We need 240 covers a year for the rear of a robot joint's motor, each of which also steadies a hollow tube on the joint's axis. Heights are from the motor case's rear face. The case is 144 mm across. A brake and encoder rings stand on it, and above them a read head, 142.96 mm over its arms, fills 30 to 32 mm and must be centred. The tube runs in a 35 x 44 x 5 mm ball bearing at 32.5 to 37.5 mm. Three M4 standoffs on a 110 mm circle, at 60°, 180° and 300° counterclockwise from above, end at 30 mm, and the next three screw into them from above. A circuit board at 43 mm gives its heat downward through a soft pad. Leads must get out sideways: six motor cores at 240°, and one thin lead each at 81°, 106° and 156°. Other cables leave room for 160 mm across.

One cup can do all the centring, so it is turned from 6061-T6 bar. Aluminium also leads the board's heat into the motor case.

The skirt slips 6 mm over the case with a 144.04 mm pilot. Above that its bore is 143 mm, which centres the read head's arms. The bearing's seat of 43.99 mm in the lid is turned from the same side, so tube, read head and motor share one axis. A shoulder at 37.5 mm stops the bearing.

The lid is 7 mm thick, enough to hold the bearing and spread heat, and leaves 4 mm for the pad. Over each standoff a 12 mm counterbore cuts it to 3 mm, so the next standoff clamps the lid and the read head together.

The skirt is 150 mm outside, about 3 mm thick at the pilot and 3.5 mm above it. Four notches open to its rim, 29 mm wide for the motor cores and 12 mm for each thin lead. The cup can therefore be lowered over leads that are already connected.

The model, in build123d:

```python
"""Support ring 40."""

from dataclasses import dataclass
from functools import cache
from build123d import *

FIT = 0.04
RACE_GRIP = 0.01  # ball bearing seats k5 and K7
LIP_GAP = 1.2
BOARD_T = 1.6
POST_ANGLE = 60
WINDING_LEAD = 81
BRAKE_LEAD = 106
ENCODER_LEAD = 156
ENCODER_T = 4
ENCODER_GAP = 1
DISC_Z = 3
DISC_FLOAT = 0.8
SKIRT_LAP = 6
LID_SEAT = 3
LEAD_NOTCH = 12


@dataclass(frozen=True)
class Joint:
    """One size of joint. Its axis is z, with 0 in the middle of the band over the output flange and the cap at +z; the side branch points to +x."""

    size: int
    ratio: int
    rated: int
    peak: int
    speed: int
    # housing, cap and band
    d: float
    top: float
    side_z: float
    seam_z: float
    seam_tilt: float
    cap_r: float
    band_w: float
    band_t: float
    wall: float
    spigot: float
    collar_screw: tuple
    collar_count: int
    collar_shift: float
    cap_screw: tuple
    cap_inset: float
    # strain-wave gear and crossed-roller bearing
    gear_d: float
    gear_circle: float
    gear_screw: tuple
    output_circle: float
    output_screw: tuple
    spline_d: float
    pitch_d: float
    spline_w: float
    race_w: float
    brim_t: float
    plate_t: float
    ring_t: float
    cord: float
    face_cord: float
    dowels: tuple
    # motor, bearings and shafts
    case_d: float
    stator: tuple
    bearing: tuple
    seal: tuple
    nose: tuple
    shaft_bore: float
    tube: tuple
    tube_bearing: tuple
    bulkhead_t: float
    # brake, encoders and boards
    brake: tuple
    brake_watts: int
    brake_circle: float
    small_screw: int
    post_circle: float
    posts: tuple
    lid_t: float
    skirt_t: float
    board_d: float
    board_hole: float
    bridge_r: float
    pad: tuple
    terminal: tuple
    motor_pins: tuple
    # leads
    motor_lead: float
    lead_r: float
    lead_d: float
    lead_pitch: float
    trunk_d: float
    trunk_r: float

    half = property(lambda j: j.band_w / 2)
    collar_d = property(lambda j: j.d - 2 * j.band_t)
    lip_z = property(lambda j: j.half + LIP_GAP)
    inner_z = property(lambda j: j.half + j.spline_w)
    outer_z = property(lambda j: j.inner_z + 2)
    brim_z = property(lambda j: j.outer_z + j.race_w)
    adapter_z = property(lambda j: j.brim_z + j.brim_t)
    case_z = property(lambda j: j.adapter_z + j.plate_t)
    ring_z = property(lambda j: j.case_z + j.plate_t)
    front_z = property(lambda j: j.case_z + 2 - j.bearing[2])
    stator_z = property(lambda j: j.case_z + 6)
    bulkhead_z = property(lambda j: j.stator_z + j.stator[2] + 2)
    brake_z = property(lambda j: j.bulkhead_z + j.bulkhead_t)
    disc_z = property(lambda j: j.brake_z + DISC_Z)
    flats_z = property(lambda j: j.disc_z - DISC_FLOAT)
    encoder_z = property(lambda j: j.brake_z + j.brake[1] + ENCODER_GAP)
    track_z = property(lambda j: j.encoder_z + ENCODER_T + ENCODER_GAP)
    head_z = property(lambda j: j.brake_z + j.posts[0])
    support_z = property(lambda j: j.head_z + 2)
    post_z = property(lambda j: j.support_z + LID_SEAT)
    lid_z = property(lambda j: j.support_z + j.lid_t)
    steady_z = property(lambda j: j.support_z + 0.5)
    power_z = property(lambda j: j.post_z + j.posts[1])
    control_z = property(lambda j: j.power_z + BOARD_T + j.posts[2])
    magnet_z = property(lambda j: j.stator_z + 7)
    magnet_w = property(lambda j: j.stator[2] - 14)
    hub_z = property(lambda j: j.inner_z + 3)
    land_d = property(lambda j: j.case_d - 8)
    race_d = property(lambda j: j.spline_d + 2)
    middle_d = property(lambda j: j.bearing[0] + 3.5)


LARGE = Joint(
    size=40, ratio=160, rated=586, peak=841, speed=90,
    d=196, top=242, side_z=121, seam_z=174, seam_tilt=25, cap_r=26, band_w=16, band_t=2,
    wall=6, spigot=180, collar_screw=(5, 16), collar_count=16, collar_shift=1, cap_screw=(4, 12), cap_inset=8,
    gear_d=170, gear_circle=158, gear_screw=(6, 55), output_circle=122, output_screw=(6, 40),
    spline_d=135, pitch_d=102, spline_w=18, race_w=28, brim_t=5, plate_t=6, ring_t=14, cord=2, face_cord=1.5, dowels=(26, 35),
    case_d=144, stator=(132, 78, 52), bearing=(45, 58, 7), seal=(55, 5), nose=(40, 47, 4), shaft_bore=37, tube=(35, 30), tube_bearing=(44, 5), bulkhead_t=13,
    brake=(100, 19, 20), brake_watts=18, brake_circle=89, small_screw=4, post_circle=110, posts=(30, 8, 20), lid_t=7, skirt_t=3, board_d=126, board_hole=40, bridge_r=46, pad=(42, 22), terminal=(40, 10), motor_pins=(2, 5.7, 1.8),
    motor_lead=240, lead_r=54, lead_d=3, lead_pitch=9, trunk_d=6, trunk_r=85)
CLEAR = {3: 3.4, 4: 4.5, 5: 5.5, 6: 6.6, 8: 9, 10: 11, 12: 13.5, 16: 17.5}
DOWN = (Align.CENTER, Align.CENTER, Align.MAX)


def contour(*corners):
    """Half section for a revolve about z, from corners (diameter, z); a third number chamfers that corner, or rounds it if negative."""
    with BuildSketch(Plane.XZ) as sketch:
        points = [(d / 2, z) for d, z, *_ in corners]
        turn = sum(a[0] * b[1] - a[1] * b[0] for a, b in zip(points, points[1:] + points[:1]))
        Polygon(*(points if turn > 0 else points[::-1]), align=None)
        for d, z, *edge in corners:
            if edge:
                corner = sketch.vertices().sort_by_distance((d / 2, z, 0))[0]
                chamfer(corner, edge[0]) if edge[0] > 0 else fillet(corner, -edge[0])
    return sketch.sketch


def on_circle(d, count, z=0, start=0):
    return [Rot(0, 0, start + 360 * k / count) * Pos(d / 2, 0, z) for k in range(count)]


def holes(places, d, depth, above=0):
    """Holes down each place's z; on a round face they start a little above it."""
    with Locations(*[place * Pos(0, 0, above) for place in places]):
        Cylinder(d / 2, depth + above, align=DOWN, mode=Mode.SUBTRACT)


def post_places(j, z):
    return on_circle(j.post_circle, 3, z, POST_ANGLE)


def notches(j):
    """Bearing and width of the notches by which the leads leave the support ring."""
    return [(j.motor_lead, 3 * j.lead_pitch + 2), *[(angle, LEAD_NOTCH) for angle in (WINDING_LEAD, BRAKE_LEAD, ENCODER_LEAD)]]


@cache
def make_support_ring(j):
    """A cup over brake and encoders, whose skirt is piloted on the motor case. It centres the read head and the output tube's bearing, and leads the circuit board's heat to the case, whose rear face is at z = 140."""
    outer, pilot, room, rim = j.case_d + 2 * j.skirt_t, j.case_d + FIT, j.case_d - 1, j.brake_z - SKIRT_LAP
    race, shoulder = j.tube_bearing[0] - RACE_GRIP, j.steady_z + j.tube_bearing[1]
    with BuildPart() as ring:
        revolve(contour((pilot, rim, 0.5), (outer, rim), (outer, j.lid_z, 0.5), (race - 2, j.lid_z), (race - 2, shoulder), (race, shoulder), (race, j.support_z, 0.3), (room, j.support_z),
                        (room, j.brake_z + 0.5, 0.3), (pilot, j.brake_z + 0.5)), Axis.Z)
        holes(post_places(j, j.lid_z), CLEAR[j.small_screw], j.lid_t)
        holes(post_places(j, j.lid_z), 3 * j.small_screw, j.lid_t - LID_SEAT)
        for angle, width in notches(j):
            with Locations(Rot(0, 0, angle) * Pos(j.case_d / 2, 0, j.head_z)):
                Box(16, width, j.head_z - rim, align=DOWN, mode=Mode.SUBTRACT)
    return ring.part


result = make_support_ring(LARGE)
```
